The foot of a machine's control column is a bare steel tube at boot height. It needs a removable cover that lines up with the cover above.

- The tube is 230 mm wide and 110 mm deep, with 10 mm corner radii. Behind it stands the column.
- Heights are from the floor, widths from the tube's middle.
- A foot plate lies under it, with its top at 15 mm. A fillet weld around the tube's outside joins the two.
- The cover above is 234 mm wide over its sides, stands 2 mm proud of the tube, and starts at 227 mm.
- The tube's front has M5 threads 88 mm to each side, at 40 and 135 mm.
- A 30 mm port in the front, on the middle at 60 mm, must stay open.
- Expect boots, brooms and the wheels of hand trucks.
- Twenty a year; painted surroundings, indoors.

Matching the cover above settles most of the form: a channel of 2 mm sheet, 237 mm over its sides, that goes over the tube from the front. S235 is laser cut, folded twice and painted. The tube behind backs the sheet, so boots can't push it in far and thicker metal would gain little.

At 234 mm, like the cover above, it would have no play: it would be 230 mm wide inside, like the tube, which may come 1.4 mm wider, and both are painted. The 3 mm more leave 1.6 mm for the paint on the widest tube, so the cover slips on. The covers above are as tight, and their designer is asked to widen them to 237 mm too. Until that is done, this one stands out 1.5 mm beyond them on each side.

It runs from 22 to 225 mm. That leaves 2 mm below the next cover, so either can come off without the other, and 7 mm above the foot plate. The lower gap makes room for the weld at the tube's foot: with legs of 4 mm it reaches 19 mm, 3 mm below the cover's edge. A gap of 2 mm there would put the edge on the weld, which would hold the cover off the tube.

The sides are 100 mm deep and stop 12 mm short of the column. The front therefore seats on the tube before the sides' rear edges reach the column. The bends have an outside radius of 4.5 mm, and the tube's 10 mm corners clear them.

Four 5.5 mm holes in front take the M5 screws. A 32 × 38 mm window leaves the round port open, even if the cover sits a millimetre off.

The model, in FreeCAD:

```python
"""Plinth cover."""

import FreeCAD as App
import Part
from FreeCAD import Vector

CLEAR = {4: 4.5, 5: 5.5, 6: 6.6, 8: 9, 10: 11, 12: 13.5, 14: 15.5, 16: 17.5}  # ISO 273
BLOCK = (230, 110, 5)  # the tube: width, depth, wall
PLINTH_PORT_Z = 60
PLINTH_SCREWS = [(x, z) for x in (-88, 88) for z in (40, 135)]
COVER_T, COVER_DEPTH = 2, 100
COVER_PLAY = 3  # over both sides: the tube may come 1.4 wider, and both are painted
PLINTH_COVER = (22, 225)  # clears the weld at the tube's foot, which reaches 19


def block(x0, x1, y0, y1, z0, z1):
    return Part.makeBox(x1 - x0, y1 - y0, z1 - z0, Vector(x0, y0, z0))


def bend_room(t):
    """What a right-angled bend takes of the outer size: the inner radius of 1.25 t, and t."""
    return 2.25 * t


def round_bottom(box, radius):
    """Rounds the two lower edges that run along y."""
    bounds = box.BoundBox
    edges = [
        e for e in box.Edges
        if abs(e.CenterOfMass.z - bounds.ZMin) < 0.01
        and abs(e.CenterOfMass.y - bounds.Center.y) < 0.01
    ]
    return box.makeFillet(radius, edges)


def folded_channel(w, depth, t, y0, y1):
    """A sheet channel, w over its flanges, that runs along y and opens to +z."""
    half, outer = w / 2, bend_room(t)
    outside = round_bottom(block(-half, half, y0, y1, 0, depth), outer)
    inside = round_bottom(block(-half + t, half - t, y0, y1, t, depth + t), outer - t)
    return outside.cut(inside)


def column_cover(heights):
    """The channel that the three covers share once those above are widened too; y = 0 is its lower edge."""
    width = BLOCK[0] + COVER_PLAY + 2 * COVER_T
    return folded_channel(width, COVER_DEPTH, COVER_T, 0, heights[1] - heights[0])


cover = column_cover(PLINTH_COVER)
screw_holes = [
    Part.makeCylinder(CLEAR[5] / 2, COVER_T, Vector(x, z - PLINTH_COVER[0], 0))
    for x, z in PLINTH_SCREWS
]

port_y = PLINTH_PORT_Z - PLINTH_COVER[0]
port = block(-16, 16, port_y - 19, port_y + 19, 0, COVER_T)
port = port.makeFillet(4, [e for e in port.Edges if abs(e.CenterOfMass.z - COVER_T / 2) < 0.01])

result = cover.cut(screw_holes + [port])
Part.show(result)
```
